- Job: carries two verniers and the dust cover round with the prism table's spindle, inside a divided circle. 600 a year.
- Datum: the spindle's flange face and axis. The flange is 36 mm across, with a 15.98 mm register standing up from it and three M3 tapped holes at 13.5 mm radius.
- Verniers: 2 mm thick, opposite each other. Their top faces must lie level with the circle's, 5 mm above the datum. Each has two M2.5 × 5 screws at 62 mm radius, 21.5° to either side of its middle.
- Cover: its 58 mm hub stands on this part, held by two M3 × 12 screws at 24 mm radius, square to the line of the verniers. They pass through 9 mm of cover.
- Circle: 140.2 mm bore, underside 2.5 mm above the datum; it must never be touched.
- Load: a 30 N knock on the raised table, up to 140 mm higher, tips the cover with 4.2 N m.
- Dry room, dust.

The levels settle the thickness: 5 mm less a 2 mm vernier leaves 3 mm. That gives the M3 screws six threads, and both the vernier and cover screws end flush below.

A 138 mm disc leaves 1.1 mm all round inside the circle while supporting the verniers almost to their reading edge. The 16 mm bore centres it on the register. The three spindle screws are countersunk, because the cover's hub has to sit flat over them.

Under the 4.2 N m knock, taken across the line of the two cover screws, each pulls about 4200 / (2 × 18) = 117 N, only 6 mm outside the flange, which 3 mm of aluminium carries easily.

I use 6061-T6, laser-cut, then milled, drilled and tapped, and anodised black so that the bright scales stand out against it.

The model, in CadQuery:

```python
"""Vernier plate."""

import cadquery as cq

HEAD_SCREW_R = 13.5
REGISTER_D = 16
VERNIER_SCREW_R = 62
VERNIER_SCREW_AT = 21.5
DISC_D = 138
DISC_T = 3
COVER_SCREW_R = 24
CLEAR = {2: 2.2, 2.5: 2.9, 3: 3.4, 4: 4.5, 5: 5.5, 6: 6.6}  # clearance holes, ISO 273

plate = (
    cq.Workplane("XY")
    .circle(DISC_D / 2)
    .extrude(DISC_T)
    .faces(">Z")
    .workplane(origin=(0, 0, DISC_T))
    .hole(REGISTER_D)
    .polarArray(HEAD_SCREW_R, 30, 360, 3)
    .cskHole(CLEAR[3], 6.9, 90)
    .polarArray(COVER_SCREW_R, 90, 360, 2)
    .hole(3)
    .polarArray(VERNIER_SCREW_R, VERNIER_SCREW_AT, 360, 2)
    .hole(2.5)
    .polarArray(VERNIER_SCREW_R, -VERNIER_SCREW_AT, 360, 2)
    .hole(2.5)
)

result = plate
```
